A thin steel band covers the slot of a linear module. Where the table passes, the band is lifted over the drive and laid down again, and guides travelling with the table have to bend it gently.

- Band: 21 x 0.15 mm spring steel. It turns through 20° at each guide, at a radius of 45 mm.
- Places: two guides lift the band from below and two press it down from above. In all four, the level part of the band runs 6.95 mm from the guide's seat.
- Seat: flat, with an M3 thread in the middle and two 3 mm holes, 3 mm deep, 4.5 mm to each side of it, across the travel.
- Under the pressed-down band the body is open over 17.5 mm, and the band should be able to give there.
- Contact force: a few newtons, sliding dry for 2,500 km.

Need: 2,400 a year.

All four places ask for the same height, so one shape can serve them and one mould is enough. Acetal slides dry on steel at these small forces without marking it.

The piece is 20 mm long. After a 3 mm level tail its face falls away at R45 for 17 mm. The band needs only 45 × sin 20° = 15.4 mm of that curve, so it leaves the face before the nose and never runs over an edge. At 15 mm the piece is narrower than the 17.5 mm opening, which lets the band give.

Two 2.8 mm pegs keep it from turning, and an M3 screw holds it. The screw's head sits on a seat 2.5 mm up, which keeps its top nearly 0.4 mm below the running face, even at the head's front edge. Behind the face I core two pockets with 2 mm walls, so the thick end doesn't sink as it cools. The sides have 1° of draft.

CAD program (CadQuery, mm):

```python
"""Sliding piece. Its back lies at z = 0 and its tail at x = 0; the band runs on the top."""

import math
import cadquery as cq

CORNER_R = 1
LEAD_IN = 0.4
CLEARANCE = {3: 3.4, 4: 4.5, 5: 5.5}
LEDGE_Z = 57.5
DRAFT, FLOOR_R = 1, 0.5  # moulded pieces
DRAFT_SLOPE = math.tan(math.radians(DRAFT))
HEAD_Z = 65.7
MAGNET_T = 1
TAPE_T = 0.1
BAND_T = 0.15
BAND_R = 45
BAND_Z = LEDGE_Z + MAGNET_T + TAPE_T
BAND_TOP_Z = BAND_Z + BAND_T
SLIDER_L, SLIDER_W, SLIDER_TAIL = 20, 15, 3  # its curve outlasts the band's; it is narrower than the opening, so the band can give
SLIDER_WALL, SLIDER_RIB, SLIDER_BOSS, SLIDER_COUNTERBORE, SLIDER_SEAT = 2, 3.5, 9.5, 6, 2.5
SLIDER_THREAD = 3
SLIDER_H = HEAD_Z - BAND_TOP_Z
PEG_D = 3
PEG_L = 2.5
PEG_Y = 4.5
PEG_PLAY = 0.2


def rounded_block(x, length, width, height):
    """Drafted block with rounded corners, centred on x, that stands on z = 0."""
    profile = cq.Sketch().rect(length, width).vertices().fillet(CORNER_R)
    return cq.Workplane("XY", origin=(x, 0, 0)).placeSketch(profile).extrude(height, taper=DRAFT)


pocket = (SLIDER_L - SLIDER_RIB) / 2 - SLIDER_WALL
piece = rounded_block(SLIDER_L / 2, SLIDER_L, SLIDER_W, SLIDER_H)

# the curve that the band follows
curve = cq.Workplane("XZ").center(SLIDER_TAIL, SLIDER_H - BAND_R).circle(BAND_R).extrude(SLIDER_W, both=True)
piece = piece.cut(
    cq.Workplane("XZ")
    .center(SLIDER_TAIL, 0)
    .rect(SLIDER_L, SLIDER_H, centered=False)
    .extrude(SLIDER_W, both=True)
    .cut(curve)
)

for x, depth in ((SLIDER_WALL + pocket / 2, SLIDER_H - SLIDER_WALL), (SLIDER_L - SLIDER_WALL - pocket / 2, SLIDER_SEAT)):
    piece = piece.cut(
        rounded_block(x, pocket, SLIDER_W - 2 * SLIDER_WALL, depth).faces(">Z").edges().fillet(FLOOR_R)
    )

# the screw's head lies under the running face
boss = cq.Solid.makeCone(
    SLIDER_BOSS / 2,
    SLIDER_BOSS / 2 + (SLIDER_H - SLIDER_WALL) * DRAFT_SLOPE,
    SLIDER_H - SLIDER_WALL,
    pnt=cq.Vector(SLIDER_L / 2, 0, 0),
)
hole = cq.Workplane("XY", origin=(SLIDER_L / 2, 0, 0)).circle(CLEARANCE[SLIDER_THREAD] / 2).extrude(SLIDER_H)
counterbore = cq.Solid.makeCone(
    SLIDER_COUNTERBORE / 2,
    SLIDER_COUNTERBORE / 2 + SLIDER_H * DRAFT_SLOPE,
    SLIDER_H,
    pnt=cq.Vector(SLIDER_L / 2, 0, SLIDER_SEAT),
)
piece = piece.union(cq.Workplane(obj=boss)).cut(hole).cut(cq.Workplane(obj=counterbore))

pegs = (
    cq.Workplane("XY")
    .pushPoints([(SLIDER_L / 2, side * PEG_Y) for side in (-1, 1)])
    .circle((PEG_D - PEG_PLAY) / 2)
    .extrude(-PEG_L)
)
piece = piece.union(pegs).faces("<Z").edges().chamfer(LEAD_IN)

result = piece
```
